A hand-held oil meter has a metal body inside a two-part plastic shell that also houses electronics. Water and oil must stay out at the seam and where the pipes enter (IP55). The datum is the body's centre, on the pipe axis.

- Shell halves: outline 88 × 74 mm, corners 12 mm, walls 2.5 mm. Their rims stop 0.6 mm above and below the pipe axis.
- Body: 76 × 66 mm, corners 6 mm, standing through the seam.
- At each 74 mm end the shell has a 30 mm round opening, half in each part. A smooth 26.8 mm pipe collar passes through it.
- Washers of 28.6 mm on the body's ends reach to 40 mm from the centre.
- Sun, ozone, oil splashes; opened for repair.
- 1,000 a year.

Seam and openings meet at four points, and separate seals would leak there. So one rubber piece does both jobs: a flat frame in the seam with a ring at each end. CR bears sun, ozone and splashes. It is compression moulded, with one mandrel through both rings.

The frame follows the shell's outline and is 1.5 mm thick in a gap of 1.2 mm, a squeeze of 20%. It is 3.5 to 3.8 mm wide, more than the 2.5 mm walls, so the rims always land on it. Its long inner edges lie 0.2 mm from the body, which keeps it in place while the shell is closed.

Each ring has a 26.8 mm bore, to fit the collar, and is 30.6 mm outside. That puts 1.9 mm of rubber into 1.6 mm of space, or 16% squeeze. The rings start 40.5 mm from the centre, 0.5 mm clear of the washers, and end flush with the shell.

The part in FreeCAD (millimetres):

```python
"""Shell gasket."""

import FreeCAD as App
import Part
from FreeCAD import Vector

SEAL_T = 2
G12_FLATS = 27
SHELL_L = 88
SHELL_W = 74
SHELL_R = 12
SHELL_RIM = 0.6
SHELL_PORT, SQUEEZE = 30, 0.3  # a gasket seals the seam and both ports
METER_L = 76
METER_W = 66
SIDES = (-1, 1)

inner = METER_L / 2 + SEAL_T + 0.5
thickness = 2 * (SHELL_RIM + SQUEEZE / 2)


def rounded_plate(length, width, radius):
    plate = Part.makeBox(
        length, width, thickness, Vector(-length / 2, -width / 2, -thickness / 2)
    )
    upright = [e for e in plate.Edges if abs(e.tangentAt(e.FirstParameter).z) > 0.9]
    return plate.makeFillet(radius, upright)


opening = rounded_plate(2 * inner, METER_W + 0.4, 8)
part = rounded_plate(SHELL_L, SHELL_W, SHELL_R).cut(opening)

ports = []
for side in SIDES:
    port = Part.makeCylinder(
        SHELL_PORT / 2 + SQUEEZE,
        SHELL_L / 2 - inner,
        Vector(side * inner, 0, 0),
        Vector(side, 0, 0),
    )
    # a quarter turn puts the cylinder's seam line inside the rim
    ports.append(port.rotated(Vector(0, 0, 0), Vector(1, 0, 0), 90))
part = part.multiFuse(ports).removeSplitter()

bore = Part.makeCylinder(
    G12_FLATS / 2 - 0.1, SHELL_L, Vector(-SHELL_L / 2, 0, 0), Vector(1, 0, 0)
)

result = part.cut(bore)
Part.show(result)
```
